The power controls of a small rover sit in the open rear of its frame, under the payload. Your part holds them where a hand can reach them.

It stands on a flat plate. Datum: the plate's top, the centre line, and the frame's rear end as y = 0, with forward negative. Two M5 screws, at x = ±35 and y = −10, already hold that plate and can clamp your part too. Their heads are 8.5 mm across and 5 mm high.

To be fitted in one row:
- a snap-in rocker switch, bezel 21 × 15 mm, cut-out 19.8 × 13 mm in 3 mm sheet;
- two M12 fuse holders, caps 11 mm proud, nuts 18 mm across flats;
- an M8 charging jack, nut 13 mm across flats.

Nothing may stick out behind the frame. Brackets limit the width to x = ±59, and a rail crosses 82 mm above. A thumb may push with 50 N. The unit is wired on the bench. We build 60 a year.

An angle with one bend is enough: an upright face for the controls and a foot under the two existing screws. Laser-cut and bent 5052-H32 suits it, 3 mm thick because the switch's catches want that.

The foot is 21 mm deep and ends at the frame's rear edge. The face therefore stands 21 mm inside, and the fuse caps, 11 mm proud, stay within the frame.

The face is 96 mm wide and 33 mm high. Its row of holes lies 19.5 mm above the base. The switch's bezel then ends at 12 mm, 4 mm above the screw heads on the foot. The fuse holders are 23 mm apart, since their nuts measure 20.8 mm over the corners.

A 50 N push at the row bends the foot of the face by 50 × 19.5 / (96 × 3² / 6) = 7 N/mm². Free corners have a 5 mm radius for the hand. Two screws release the panel from the frame.

CAD program (FreeCAD, mm):

```python
"""Switch panel."""

import math

import FreeCAD as App
import Part
from FreeCAD import Vector

RAIL = 20
MEDIUM = 3
CORNER_R = 5
M5_CLEAR = 5.5
BEAM_W = 90
LONG_L = 382
TAIL_END = LONG_L - BEAM_W / 2
TAIL_Y = TAIL_END - RAIL / 2
PANEL_W, PANEL_H, PANEL_FOOT, PANEL_T, PANEL_BEND_R = 96, 33, 21, MEDIUM, 3  # it faces out of the open tail, below any payload
PANEL_Y = TAIL_END - PANEL_FOOT
PANEL_ROW = 19.5
SWITCH_X, FUSE_X, CHARGE_FUSE_X, JACK_X = -33, -7, 16, 37
FUSE_D, JACK_D, SWITCH_CUT = 12, 8, (19.8, 13)  # the switch's cut-out for a 3 mm panel
CASTER_TAIL_X = 35


def bent_strip(height, foot, thickness, radius, x):
    """The side view (y, z) of a sheet that is bent square, with the bend's inner radius, as a face at x."""
    cy, cz = radius, thickness + radius
    outer = radius + thickness
    k = math.sqrt(0.5)

    def point(y, z):
        return Vector(x, y, z)

    edges = [
        Part.LineSegment(point(-thickness, height), point(-thickness, cz)),
        Part.Arc(point(-thickness, cz), point(cy - outer * k, cz - outer * k), point(cy, 0)),
        Part.LineSegment(point(cy, 0), point(foot, 0)),
        Part.LineSegment(point(foot, 0), point(foot, thickness)),
        Part.LineSegment(point(foot, thickness), point(cy, thickness)),
        Part.Arc(point(cy, thickness), point(cy - radius * k, cz - radius * k), point(0, cz)),
        Part.LineSegment(point(0, cz), point(0, height)),
        Part.LineSegment(point(0, height), point(-thickness, height)),
    ]
    return Part.Face(Part.Wire([e.toShape() for e in edges]))


def panel_holes():
    w, h = SWITCH_CUT
    holes = [Part.makeBox(w, PANEL_T + 2, h, Vector(SWITCH_X - w / 2, -PANEL_T - 1, PANEL_ROW - h / 2))]
    for x, d in ((FUSE_X, FUSE_D), (CHARGE_FUSE_X, FUSE_D), (JACK_X, JACK_D)):
        holes.append(Part.makeCylinder((d + 0.3) / 2, PANEL_T + 2, Vector(x, -PANEL_T - 1, PANEL_ROW), Vector(0, 1, 0)))
    return holes


def panel_foot_holes():
    return [
        Part.makeCylinder(M5_CLEAR / 2, PANEL_T + 2, Vector(x, TAIL_Y - PANEL_Y, -1))
        for x in (-CASTER_TAIL_X, CASTER_TAIL_X)
    ]


# y runs from the panel's face, 21 mm forward of the frame's rear end; its foot lies under the heads of the plate's two M5 screws
part = bent_strip(PANEL_H, PANEL_FOOT, PANEL_T, PANEL_BEND_R, -PANEL_W / 2).extrude(Vector(PANEL_W, 0, 0))

corners = []
for e in part.Edges:
    c = e.CenterOfMass
    at_side = abs(abs(c.x) - PANEL_W / 2) < 0.01
    at_end = abs(c.y - PANEL_FOOT) < 0.01 or abs(c.z - PANEL_H) < 0.01
    if at_side and at_end:
        corners.append(e)
part = part.makeFillet(CORNER_R, corners)

for hole in panel_holes() + panel_foot_holes():
    part = part.cut(hole)

result = part
Part.show(result)
```
